Background: a laptop shelf stands out sideways from the fixed pole of a projector cart. This part carries the shelf. All distances are from the pole's axis.

- The pole is a vertical steel tube, 38 mm outside. The joint to it is permanent.
- A steel triangle, 2.5 mm thick, supports this part from below between 19 and 54 mm.
- The shelf lies flat on top and reaches from 27 to 377 mm. Three M6 studs, 30 mm long, point down from it at 122, 202 and 282 mm. Each has a weld flange 7.5 mm across and 0.8 mm thick.
- Washer and lock nut, 8.6 mm together, go on each stud from below.
- Load: 10 kg, centred up to 60 mm beyond the middle stud.
- People sit beside it, so it should be slim.

The studs settle the depth: 30 mm less 8.6 mm for washer and nut leaves 21.4 mm, so a 20 mm square tube fits. I take S235 with a 1.5 mm wall, because weight this high up does the cart no good.

The holes are 8.5 mm through top and bottom, so that the studs' flanges sink in and the shelf lies flat. They make the weakest section, with a modulus of about 377 mm³. With the load at 262 mm, the hole at 122 mm sees at most 100 N x 140 mm = 14 N m, or 37 MPa.

The tube is sawn 310 mm long and drilled. Its inner end is milled to a 19 mm radius, so it wraps the pole and leaves no wide gap to weld. It ends at 326 mm, past the last stud and 51 mm inside the shelf's edge. Powder coat follows welding.

CAD program (OpenSCAD, mm):

```openscad
// Arm. Its origin lies on the pole's axis.

$fn = 96;

arm_wall = 1.5;
pole_x = -57;
outer_d = 38;
side_x = 145;
arm_w = 20;
arm_r = 2.5;
arm_l = 310;
arm_hole = 8.5;
tray_stud_pitch = 80;
arm_start = sqrt(pow(outer_d, 2) - pow(arm_w, 2)) / 2; // the tips of the cope, from the pole's axis
tray_studs = [for (i = [-1:1]) side_x + i * tray_stud_pitch];

module rounded_rect(w, h, r) {
    offset(r = r)
        square([w - 2 * r, h - 2 * r], center = true);
}

module box_tube(w, h, r, t, length) {
    translate([arm_start, 0, 0])
        rotate([90, 0, 90])
            linear_extrude(length)
                difference() {
                    rounded_rect(w, h, r);
                    rounded_rect(w - 2 * t, h - 2 * t, r - t);
                }
}

module cope() {
    cylinder(h = 2 * arm_w, d = outer_d, center = true);
}

module stud_holes() {
    for (x = tray_studs)
        translate([x - pole_x, 0, 0])
            cylinder(h = 2 * arm_w, d = arm_hole, center = true);
}

difference() {
    box_tube(arm_w, arm_w, arm_r, arm_wall, arm_l);
    cope();
    stud_holes();
}
```
